- Closes the top of a toy figure's torso round the neck, guides the neck, and stops the head at 45° each way.
- Heights z are from the torso's foot; y points to the back.
- Neck: 17.8 mm round, upright at y = 3.5. A key 3 mm wide stands on its back, out to 11.2 mm radius, from z = 36.3 to 42.3.
- A fixed shelf lies under the collar at z = 32.3.
- The torso's rim slopes 12.5°, high at the back, and is at z = 39.7 in the middle. The wall inside it is a squarish oval about 46 mm wide there, and it leans inward going up.
- A friction pad 6 mm wide presses on the neck's back, between z = 32.4 and 35.6.
- The head's round underside turns close above, lowest at z = 39.9.
- A child may twist the head against its stop with 0.35 N m.
- Assembled before the torso is closed. 100,000 a year.

One ABS moulding does all three jobs: a sloping skin to close the opening, and a sleeve below it to guide and to stop.

The skin is 1.5 mm thick, measured upright, and about 1.2 mm square to its steepest slopes. It starts flush with the sloping rim and runs in to a level ring round the neck, below the head: down from the back, and up from the front. Its edge follows the torso's inner wall with 0.2 mm of room. Because that wall leans inward, the collar cannot lift out, and because the outline is squarish, it resists turning. But the outline departs from a circle by only about 6°, so alone it would let the collar turn about 4° in its room before it wedges, and the head would stop near 49°, not 45°. A narrower gap in the sleeve would not cure this, for so slim a wedge stays jammed, and the head would then stop short the other way. So the skin's edge has a notch at the back, 2.2 mm wide and about 1.7 mm deep, which slides over a rib on the torso's inner wall. That rib is asked of the torso's designer: 2 mm wide, from z = 40 to 43, and reaching in from the back wall to y = 19.8. Any higher, it would come too near the turning head. Notch and rib leave the collar about 0.4° of turn each way round the neck, and about 1° if it also shifts sideways in its room. They meet about 17 mm from the neck's axis, where 0.35 N m is 21 N; on about 1.6 × 1 mm of the notch's side that is 13 MPa, which ABS bears.

The sleeve stands on the shelf, 6.8 mm high and 2 mm thick, with an 18.1 mm bore for the neck. A gap at the back, about 108° wide, lets the key travel 45° each way and gives the friction pad its way to the neck. At the stop, the key's parallel side meets the sleeve's radial end about 9° out of line, so it touches only the bore's edge, over a height of 2.8 mm. There, 0.35 N m at 9.1 mm radius is 38 N. At a yield stress of about 40 MPa for ABS this needs 1 mm², a strip 0.34 mm wide, so the edge is crushed by less than 0.1 mm and then holds.

The mould parts on the slant of the lower edge.

The model, in CadQuery:

```python
"""Collar."""

import math
import cadquery as cq

WALL, DRAFT, FINE_DRAFT = 1.5, 1.0, 0.6
BELLY = [(0, 18.5, 18.2, 18.5, 2.3), (2.5, 22, 21.5, 22, 2.3), (6.5, 25.1, 24.4, 25.4, 2.4), (12, 27.4, 26.5, 27.8, 2.4), (18, 28.3, 27.3, 28.8, 2.4),
         (25, 27.9, 26.6, 28.4, 2.4), (32, 26.7, 25.3, 27.1, 2.4), (39, 24.9, 23.7, 25.1, 2.4), (47, 22.2, 21.4, 22.3, 2.4)]
RIM_AT = 39.7
RIM_SLOPE = 12.5
NECK_Y = 3.5
NECK_D = 17.8
NECK_RANGE = 45
NECK_KEY = 3
SHELF_Z = 31.1
SHELF_T = 2.2
SHELF_TOP = SHELF_Z + SHELF_T / 2 + 0.12
COLLAR_RINGS = [(25.5, 0, RIM_AT + 0.1, RIM_SLOPE, 2.4), (20.5, 0.4, 39.2, 11.8, 2.35), (15.5, 1.7, 38.5, 8.5, 2.2), (11, NECK_Y, 39, 0, 2)]  # radius, y, height, slope, fullness
NOTCH_W, NOTCH_Y = 2.2, 19.6  # the notch for the torso's rib, and where it ends toward the neck


def slope(degrees):
    return math.tan(math.radians(degrees))


def polar(radius, degrees):
    return radius * math.cos(math.radians(degrees)), radius * math.sin(math.radians(degrees))


def post(at, d, length, draft=FINE_DRAFT):
    """A boss or a hole, d across at its start, that widens by the draft along its way."""
    return cq.Solid.makeCone(d / 2, d / 2 + length * slope(draft), length, cq.Vector(*at), cq.Vector(0, 0, 1))


def flared(outline, height, draft):
    """A sharp-cornered prism on a level outline that widens by the draft as it rises."""
    wide = outline.offset2D(height * slope(draft), "intersection")[0]
    return cq.Solid.makeLoft([outline, wide.moved(cq.Location(cq.Vector(0, 0, height)))])


def oval(plane, half, low, high, full, start=97.5):
    """A section that is an ellipse at fullness 2 and squarer above."""
    points = []
    for k in range(24):
        u, v = polar(1, start + 15 * k)
        r = (abs(u) ** full + abs(v) ** full) ** (-1 / full)
        points.append(plane.toWorldCoords((half * r * u, (high if v > 0 else low) * r * v)))
    return cq.Wire.assembleEdges([cq.Edge.makeSpline(points, periodic=True, parameters=list(range(25)))])


def inset_rows(rows, inset):
    """The rows of a surface that lies inset under the given one; the flat first end moves in by the inset too."""
    out = []
    for k, (z, *sizes, full) in enumerate(rows):
        a, b = rows[max(k - 1, 0)], rows[min(k + 1, len(rows) - 1)]
        lean = math.atan2(b[1] - a[1], b[0] - a[0])
        if k == 0:
            along, radial = inset, inset * (1 - abs(math.sin(lean))) / math.cos(lean)
        elif k == len(rows) - 1:
            along, radial = 0, inset / math.cos(lean)
        else:
            along, radial = inset * math.sin(lean), inset * math.cos(lean)
        out.append((z + along, *(v - radial for v in sizes), full))
    return out


def rim_plane(y=0, z=RIM_AT, degrees=RIM_SLOPE):
    return cq.Plane(origin=(0, y, z), xDir=(1, 0, 0), normal=(0, -slope(degrees), 1))


def torso_form(inset):
    return cq.Solid.makeLoft([oval(cq.Plane.XY(origin=(0, 0, z)), *sizes) for z, *sizes in inset_rows(BELLY, inset)])


def collar_skin():
    """The upper face of the skin, through the rings."""
    rings = [oval(rim_plane(y, z, degrees), r, r, r, full, 52.5) for r, y, z, degrees, full in COLLAR_RINGS]
    return cq.Workplane(obj=cq.Solid.makeLoft(rings)).faces("%BSPLINE").val()


def collar_gap():
    """The gap in the collar's sleeve, whose ends stop the head"""
    radius, stop = COLLAR_RINGS[-1][0] + 0.5, NECK_RANGE + math.degrees(math.asin(NECK_KEY / (NECK_D + 0.4)))
    fan = (
        cq.Workplane("XY", origin=(0, NECK_Y, SHELF_TOP))
        .lineTo(*polar(radius, 90 - stop + 0.5))
        .threePointArc((0, radius), polar(radius, 90 + stop - 0.5))
        .close()
    )
    return flared(fan.val(), 12, DRAFT)


radius, _, top, *_ = COLLAR_RINGS[-1]
# The skin is the slice of the torso's inside, around the neck, between two faces a wall apart
skin = collar_skin()
neck = cq.Solid.makeCylinder(radius + 0.05, 60, cq.Vector(0, NECK_Y, -5))
slices = torso_form(WALL + 0.2).cut(neck).split(skin, skin.moved(cq.Location(cq.Vector(0, 0, -WALL))))
below, middle, above = sorted(slices.Solids(), key=lambda s: s.Center().z)
collar = cq.Workplane(obj=middle)
# A sleeve stands on the shelf and guides the neck
collar = collar.union(post((0, NECK_Y, SHELF_TOP), 2 * radius + 0.1, top + 0.1 - SHELF_TOP, DRAFT))
collar = collar.cut(post((0, NECK_Y, SHELF_TOP), NECK_D + 0.3, 8, DRAFT)).cut(collar_gap())
# A notch in the skin's rear edge takes the torso's rib, which keeps the collar from turning
notch = cq.Workplane("XY", origin=(0, NOTCH_Y + 5 / 2, SHELF_TOP + 8)).rect(NOTCH_W, 5)
collar = collar.cut(flared(notch.val(), 5, FINE_DRAFT))

result = collar
```
